- Ties the curled tail of a ladder rack's upper rail to the rear crossbar. It carries no cargo, but steadies the tail against knocks and rattle.
- Datum: mid-plane of the rail's flattened end (y = 0, inboard positive), at the height of its bolt. z runs rearward from the front face of the crossbar's corner plate.
- Corner plate: 4 mm thick, z = 0 to 4. Its straight bottom edge is 21 mm above the datum.
- Rail end: 3 mm thick, with an M10 bolt along y at z = 21.5. A 12 mm spacer on its inboard side ends at y = 13.5.
- When the crossbar is taken off, the part must pass the round rail, 25 mm across and centred on y = 0.
- 10,000 a year, outdoors.

The corner plate lies across the truck and the bolt does too, so the tab has to turn a right angle between them. It is an angle of 4 mm S235, 42 mm wide, pierced and folded in a progressive die.

The base lies in the corner plate's own plane and is as thick, so it butts on the bottom edge and is welded there. The 42 mm width, centred on the bolt, just reaches that edge 21 mm above.

The other leg points rearward with its face at y = 13.5, against the spacer. That is 1 mm outside the round rail, so the tab passes it when the crossbar comes off. An 11 mm hole at z = 21.5 takes the bolt, and the leg ends at z = 34. The fold's inside radius is 4 mm, one thickness. It is powder coated after welding.

The part in CadQuery (millimetres):

```python
"""Tab. An angle whose base continues the corner plate downward; its leg, along z here, points to the rear."""

import cadquery as cq

RAIL_WALL = 1.5
PLATE = 4
CLEAR = {10: 11, 12: 13.5, 16: 17.5, 18: 19}  # ISO 273 clearance holes
CORNER_CRUSH = (25, 5, 53)
CURL_DROP = 128
CURL_BOLT_X = -48
SPACER_L = 12  # stands the curl's flat off its tab, so that the tab passes the round rail when the rear crossbar is taken off
CORNER_FACE = CORNER_CRUSH[2] / 2  # from the axis of the rack's leg to the corner plate
CORNER_BOTTOM = -107
TAB_BASE, TAB_L, TAB_W = 16, 26, 2 * (CURL_DROP + CORNER_BOTTOM)  # holds the curl to the corner plate instead of to the rack's leg, which is then free to swing
TAB_HOLE = -CURL_BOLT_X - CORNER_FACE
FOLD_R = 1.5 * PLATE
TAB_Y = RAIL_WALL + SPACER_L + PLATE / 2 + FOLD_R + TAB_BASE

leg_y = RAIL_WALL + SPACER_L  # outer face of the leg
leg_top = PLATE / 2 + FOLD_R + TAB_L
outer_r = FOLD_R + PLATE / 2

tab = (
    cq.Workplane("YZ")
    .moveTo(TAB_Y, 0)
    .lineTo(leg_y + outer_r, 0)
    .tangentArcPoint((leg_y, outer_r), relative=False)
    .lineTo(leg_y, leg_top)
    .lineTo(leg_y + PLATE, leg_top)
    .lineTo(leg_y + PLATE, outer_r)
    .tangentArcPoint((leg_y + outer_r, PLATE), relative=False)
    .lineTo(TAB_Y, PLATE)
    .close()
    .extrude(TAB_W / 2, both=True)
)

bolt_hole = cq.Workplane("XZ").center(0, TAB_HOLE).circle(CLEAR[10] / 2).extrude(-TAB_Y)

result = tab.cut(bolt_hole)
```
